This plate closes the left end of a floor scrubber's brush deck. Positions are in mm from the roller's axis, rearward and up.

- It screws to the deck hood's end face, which has M4 threads at (-56, 19), (-56, 45) and (59, 44).
- The 86 mm roller must pull out sideways through it.
- A removable bearing carrier sits on its outer face, on an M6 stud at (13, 58) and a 5 mm pin at (40, 37), both fixed in this plate.
- A support wheel's M6 pin sits at (-84, -13) and must adjust 4 mm upward.
- A litter tray slides out behind the roller. Its front is at 53 from -31 up to -7, then slants from (59, -7) to (83, 47).
- The floor is at -43, and the deck may sink 6 mm in service.
- Loads: 35 N at the carrier, and 35 N at the wheel, 10 mm outboard.
- Water and detergent; 1,500 a year.

The loads are small, so openings and corrosion settle this plate. It is 3 mm stainless 304, laser-cut, tumbled and powder-coated. No bend is needed.

An arch 90 mm wide and open at the bottom lets the roller out with 2 mm to spare all round. The rear edge stands at 52 mm, just ahead of the tray, which leaves a leg 7 mm wide beside the arch. Above the arch 30 mm of metal remain for the stud, and the locating pin has a land of 7 mm to the opening.

The stud's and pin's holes, 6 and 5 mm, are finished in a jig, because they decide where the bearing sits. The three screw holes are plain 4.5 mm clearance. The wheel's pin has an upright slot 6.3 mm wide with 4 mm of travel.

The lowest edge is 9 mm above the floor, so 3 mm are left when the deck has sunk by 6.

The model, in FreeCAD:

```python
"""Left plate. x runs rearward, y to the right and z up from the floor under the drive axle; the roller's axis, the brief's datum, is at x = -181, z = 43."""

import math
import FreeCAD as App
import Part
from FreeCAD import Vector

SHEET = 3
ROLLER = (-181, 43)
GAUGE_X, GAUGE_R, DECK_Y, HAND_NUT, DOWEL = -265, 28, (-231, 195), (-168, 101), (-141, 80)
BITE = 2  # bristles and blades give this much under their tool's weight before its wheels bear
GAUGE_Z = GAUGE_R + BITE
WEAR = 4  # the wheels are set higher in their slots as bristles and blades wear
HOOD_PORTS = [(-237, 62), (-237, 88), (-122, 87)]
CLEARANCE = {"M4": 4.5}


def sketch(y, corners):
    """A closed outline of lines with rounded corners."""
    points = [Vector(u, y, v) for u, v, r in corners]
    runs = []
    for k, p in enumerate(points):
        r = corners[k][2]
        a = (points[k - 1] - p).normalize()
        b = (points[(k + 1) % len(points)] - p).normalize()
        half = a.getAngle(b) / 2
        middle = (a + b).normalize()
        runs.append((p + a * (r / math.tan(half)), p + middle * (r / math.sin(half) - r), p + b * (r / math.tan(half))))
    edges = []
    for run, following in zip(runs, runs[1:] + runs[:1]):
        edges.append(Part.Arc(*run).toShape())
        edges.append(Part.LineSegment(run[2], following[0]).toShape())
    return Part.Face(Part.Wire(edges))


def wheel_slot(x, y):
    r = 3.15
    low, high = GAUGE_Z, GAUGE_Z + WEAR
    return Part.Face(Part.Wire([
        Part.Arc(Vector(x - r, y, low), Vector(x, y, low - r), Vector(x + r, y, low)).toShape(),
        Part.LineSegment(Vector(x + r, y, low), Vector(x + r, y, high)).toShape(),
        Part.Arc(Vector(x + r, y, high), Vector(x, y, high + r), Vector(x - r, y, high)).toShape(),
        Part.LineSegment(Vector(x - r, y, high), Vector(x - r, y, low)).toShape(),
    ]))


def roller_opening(y):
    x, z = ROLLER
    r = 45
    left, right = Vector(x - r, y, z), Vector(x + r, y, z)
    sides = Part.makePolygon([left, Vector(x - r, y, 0), Vector(x + r, y, 0), right])
    arch = Part.Arc(right, Vector(x, y, z + r), left).toShape()
    return Part.Face(Part.Wire(sides.Edges + [arch]))


y = DECK_Y[0] - SHEET
plate = sketch(y, [
    (-277, 18, 8), (-277, 62, 10), (-256, 116, 8),
    (-242, 116, 5), (-232, 100, 5), (-205, 100, 5), (-190, 118, 6), (-134, 118, 6),
    (-112, 98, 6), (-112, 74, 6), (-129, 58, 6), (-129, 9, 4), (-238, 9, 6), (-250, 18, 6),
]).extrude(Vector(0, SHEET, 0))

through = Vector(0, SHEET + 2, 0)
tools = [wheel_slot(GAUGE_X, y - 1).extrude(through), roller_opening(y - 1).extrude(through)]
for (x, z), d in [(HAND_NUT, 6), (DOWEL, 5)] + [(port, CLEARANCE["M4"]) for port in HOOD_PORTS]:
    tools.append(Part.makeCylinder(d / 2, SHEET + 2, Vector(x, y - 1, z), Vector(0, 1, 0)))

for tool in tools:
    plate = plate.cut(tool)

result = plate
Part.show(result)
```
